Two of these upright plates, one each side, hold the tracks on which a lifting cylinder's carriage rolls, and each takes 2.2 kN upward at up to 195 mm from the face of the arm's head. Each is joined to the end of a back plate, 20 thick and 82 high, that lies on that face; its track is 184 long and is held by three M8 screws at 91, 153 and 215 from the face and 45 above the back plate's lower edge. Weights swing past outside, so plate and screw heads together may take up 18 mm; 120 are needed a year.

Bending is worst where the plate leaves its weld to the back plate, 20 from the head: 2.2 kN x 175 mm = 385 Nm. Standing on edge, 8 thick and 82 high, the plate has 8,970 mm³ and sees 43 MPa. S235 is ample, and the depth keeps the track from tilting under load.

With 8 mm of plate, a low button head of 4.4 brings the total to 12.4, inside the 18 allowed.

The length of 247 reaches past the track, which ends at 245. The upper outer corner is cut off by 40 x 40, and the free corners are rounded by 3. The track's top edge lies 56 above the plate's lower edge, so a 12 x 12 corner of the track stands out past the cut; the rollers' groove, lower down, is backed over its whole length. The three 9 mm holes lie close to mid-height, where bending stress is low. Outline and holes come off the laser in one go, and the same flat blank serves left and right.

CAD program (CadQuery, mm):

```python
"""Bracket side, drawn lying flat: x runs out from the head's face, y up from the lower edge.

TRACK_X counts from the head's axis, BRACKET_Z and TRACK_Z from the floor.
"""

import cadquery as cq

CLEAR = {5: 5.5, 6: 6.6, 8: 9, 10: 11}
HEAD_W = 110
HEAD_SIDE = HEAD_W / 2
BRACKET_Z = 2121
BRACKET_H = 82
BRACKET_L = 247
BRACKET_CORNER = 40
BRACKET_SIDE_T = 8
TRACK_X = 208
TRACK_Z = 2145
TRACK_SCREWS = (-62, 0, 62)
TRACK_SCREW_RISE = 21

length, h, c, t = BRACKET_L, BRACKET_H, BRACKET_CORNER, BRACKET_SIDE_T

result = (
    cq.Workplane("XY")
    .polyline([(0, 0), (length, 0), (length, h - c), (length - c, h), (0, h)])
    .close()
    .extrude(t)
    .edges("|Z and (not <X)")
    .fillet(3)
    .faces(">Z")
    .workplane(origin=(0, 0, t))
    .pushPoints([(TRACK_X + x - HEAD_SIDE, TRACK_Z + TRACK_SCREW_RISE - BRACKET_Z) for x in TRACK_SCREWS])
    .hole(CLEAR[8])
)
```
